Twenty a year: the lid under a gripper's housing, on which the two jaws slide. Origin: gripper axis, at the housing's underside (58 in x, 44 in y).

- Jaws: plates 40 wide (x) reach y 24 when open. From each a tab, 22 wide, hangs down between y 2 and 13 over its travel. Gripping presses each plate's inner end down with about 370 N.
- Fingers: their tops pass 12 mm below the housing.
- M4 screws come from below at x ±24.5, y ±16, into the body above the housing.
- Two nozzle holders hang below, on M3 screws from below at x ±24.5, y ±4.5.
- A feeler holder hangs below on M3 screws from above at x 7 and 14, y -28. Its 8 mm sensor stands at x 22, y -28; the lead must go straight up.

Eleven millimetres is what the fingers allow with 1 mm to spare. The thickness is used: the nozzle holders' M3 threads are 7 deep, and the M4 heads sink 5 mm and still bear on 6.

The lid is milled from 6061 aluminium and hard anodised, because the jaws slide on it. Its opening is 23 x 37 mm. The tabs have 0.5 mm at each side, and the 4 mm corner radii begin at y 14.5, beyond their reach. The strips beside the opening, x 11.5 to 20, carry the jaw plates' inner ends.

It is 64 mm long in y, 10 mm past the housing at each end. That supports the open jaws and gives the feeler's screw heads a seat beside the housing. A notch 8 wide, open at the edge, lets the feeler's lead rise straight and be taken out sideways.

CAD program (CadQuery, mm):

```python
"""Gripper lid. Origin on the gripper's axis, 71 above the housing's underside: the lid's top is at z -71."""

import math
import cadquery as cq

PITCH = {3: 0.5, 4: 0.7, 5: 0.8, 6: 1, 8: 1, 10: 1, 16: 2, 20: 1.5, 32: 1.5}
CLEAR = {3: 3.4, 4: 4.5, 5: 5.5, 6: 6.6}
COUNTERBORE = {3: 6.5, 4: 8, 5: 10, 6: 11}
SENSOR_D = 8

GRIP_HALF = (29, 22)
HOUSING_Z = -71
LID_Z = -82
TAB_HALF = 11
LID_HALF_Y = 32
FEELER_AT = cq.Vector(22, -28, -129)
THICKNESS = HOUSING_Z - LID_Z
NOZZLE_THREAD = math.ceil(16 - 10 + 1.5 * PITCH[3])  # M3 x 16 screws, gripping 10


def block(width, length, r):
    """A block as thick as the lid, with rounded corners."""
    return (
        cq.Workplane("XY", origin=(0, 0, LID_Z))
        .rect(width, length)
        .extrude(THICKNESS)
        .edges("|Z")
        .fillet(r)
    )


lid = block(2 * GRIP_HALF[0], 2 * LID_HALF_Y, 1.5).cut(block(2 * TAB_HALF + 1, 37, 4))

# From below: the stack's counterbored screws, and the nozzles' threads
lid = (
    lid.faces("<Z").workplane(origin=(0, 0, LID_Z))
    .rarray(49, 32, 2, 2)
    .cboreHole(CLEAR[4], COUNTERBORE[4], 5)
)
lid = (
    lid.faces("<Z").workplane(origin=(0, 0, LID_Z))
    .rarray(49, 9, 2, 2)
    .hole(3, NOZZLE_THREAD)
)
lid = (
    lid.faces("<Z").workplane(origin=(0, 0, LID_Z))
    .rarray(49, 9, 2, 2)
    .hole(3 - PITCH[3], NOZZLE_THREAD + 2 * PITCH[3])
)

# From above: the feeler's screws and its lead
lid = (
    lid.faces(">Z").workplane(origin=(0, 0, HOUSING_Z))
    .pushPoints([(7, FEELER_AT.y), (14, FEELER_AT.y)])
    .hole(CLEAR[3])
)
lid = (
    lid.faces(">Z").workplane(origin=(0, 0, HOUSING_Z))
    .pushPoints([(FEELER_AT.x, FEELER_AT.y - 5)])
    .slot2D(10 + SENSOR_D, SENSOR_D, 90)
    .cutThruAll()  # the feeler's lead goes straight up through it
)

result = lid
```
